Join a lift motor to the end of its boom and house its speed controller. Datum: where the rotor's vertical axis meets the boom's axis.

- Boom: carbon tube, 20 outside, 18 inside, arriving from −y and ending at y −31. A 3.1 hole for a 3 mm pin crosses it vertically at y −44. A 5.5 mm lead comes out of its bore.
- Motor: seat 20 above the datum, base 49 across, four M3 screws from below on a 25 circle.
- Controller: 36 × 24 × 11, below the motor, joined to it by a 4.5 mm lead.
- Cover: flat disc, 62 across, 13 below the datum, three M2.5 screws on 27 radius.

Thrust is 36 N upward and torque 0.78 N·m. Controller and motor run hot at up to 33 A, and the sun adds to it. The boom must not slip or turn. Four to an aircraft, 400 a year.

Heat and clamping settle the material. A plastic clamp would creep beside the hot motor, while 6061 stays tight and spreads the motor's heat. I mill it from solid.

The body is a 62 mm cup with 1.2 mm walls under a 2.2 mm deck. Five 11 mm holes in the deck let air and the motor lead through. Three posts on the wall take the cover's screws. Corners of 6.5 mm radius admit a stout cutter.

The tube enters a 20.05 mm bore for 25 mm and stops on a shoulder, with a 16 mm passage beyond for the lead. Thrust acts 43.5 mm from the middle of that grip, so 1.57 N·m. Over two thirds of its length this makes about 94 N at each end.

A 2 mm slit between two ears, closed by one M3 screw, clamps the tube. A pin pressed into a 2.98 mm reamed hole below keeps the motor upright.

The part in build123d (millimetres):

```python
"""Motor mount. About the rotor's axis, at the height of the tube, which comes from -y."""

import math
from build123d import *

CLEAR_M3 = 3.4
PRESS_3 = 2.98  # reamed for a pressed pin of 3
BOOM_D = 20
MOUNT_D, MOUNT_Z, MOUNT_WALL, MOUNT_DECK = 62, (-13, 20), 1.2, 2.2
NECK_W, NECK_ROOT, NECK_END, TUBE_STOP = 26, 34, 56, 31
EAR_W, EAR_TOP, SLIT, PINCH_Y, PINCH_Z, KEY_Y = 14, 19, 2, -48, 14.5, -44
COVER_BOLT_R = 27
VENT_R = 20
VENT_D = 11
COVER_THREAD, MOUNT_FILLET, LEAD_BORE = 7, 6.5, 16
MOTOR_BOLT_R = 12.5  # four M3 on a circle of 25
UP = (Align.CENTER, Align.CENTER, Align.MIN)
CUT = Mode.SUBTRACT
X, Y, Z = Vector(1, 0, 0), Vector(0, 1, 0), Vector(0, 0, 1)


def at(origin, z_dir=Z, x_dir=None):
    return Plane(origin, x_dir=x_dir, z_dir=z_dir).location


def across(y):
    """A sketch plane across the boom at y: x to the right, z up; it faces -y."""
    return Plane.XZ.offset(-y)


def boss(d, start, along, length, mode=Mode.ADD):
    with Locations(at(start, along)):
        Cylinder(d / 2, length, align=UP, mode=mode)


def bore(d, start, along, length):
    boss(d, start, along, length, CUT)


def lead_in(d, mouth, along, size=0.5):
    with Locations(at(mouth, along)):
        Cone(d / 2 + size, d / 2 - size, 2 * size, align=UP, mode=CUT)


low, top = MOUNT_Z
with BuildPart() as mount:
    with BuildSketch(Plane.XY.offset(low)) as plan:
        Circle(MOUNT_D / 2)
        Rectangle(NECK_W, NECK_ROOT, align=(Align.CENTER, Align.MAX))
        fillet(plan.vertices().group_by(Axis.Y)[1], MOUNT_FILLET)
    extrude(amount=top - low)
    with BuildSketch(across(-NECK_ROOT)) as neck:
        Circle(BOOM_D / 2 + 2.5)
        Rectangle(EAR_W, EAR_TOP, align=(Align.CENTER, Align.MIN))
        fillet(neck.vertices().group_by(Axis.Y)[-2], 4.5)
    extrude(amount=NECK_END - NECK_ROOT)
    with BuildSketch(Plane.XY.offset(low)) as room:  # for the speed controller
        Circle(MOUNT_D / 2 - MOUNT_WALL)
        with PolarLocations(COVER_BOLT_R + 1, 3, 90):
            Circle(4, mode=CUT)
        fillet([v for v in room.vertices() if math.hypot(v.X, v.Y) > COVER_BOLT_R and abs(v.Y) > 1], MOUNT_FILLET)
    extrude(amount=top - low - MOUNT_DECK, mode=CUT)
    with Locations((0, 0, top)):
        Hole(VENT_D / 2, MOUNT_DECK)
        with PolarLocations(MOTOR_BOLT_R, 4):
            Hole(CLEAR_M3 / 2, MOUNT_DECK)
        with PolarLocations(VENT_R, 4, 45):
            Hole(VENT_D / 2, MOUNT_DECK)
    with Locations((0, 0, low)):
        with PolarLocations(COVER_BOLT_R, 3, 90):
            Cylinder(1.25, COVER_THREAD, align=UP, mode=CUT)  # M2.5
            Cylinder(2.05 / 2, COVER_THREAD + 2, align=UP, mode=CUT)
    bore(BOOM_D + 0.05, (0, -NECK_END, 0), Y, NECK_END - TUBE_STOP)
    bore(LEAD_BORE, (0, -NECK_END, 0), Y, NECK_END - 20)
    lead_in(BOOM_D + 0.05, (0, -NECK_END, 0), Y)
    with BuildSketch(Plane.XY.offset(EAR_TOP)):  # clamp slit
        SlotCenterPoint((0, -NECK_END), (0, -NECK_ROOT - 4), SLIT)
    extrude(amount=-EAR_TOP, mode=CUT)
    bore(CLEAR_M3, (0, PINCH_Y, PINCH_Z), X, EAR_W)
    bore(3, (0, PINCH_Y, PINCH_Z), -X, EAR_W)  # M3
    bore(PRESS_3, (0, KEY_Y, 0), -Z, 20)  # reamed for the pin that sets the motor upright

result = mount.part
```
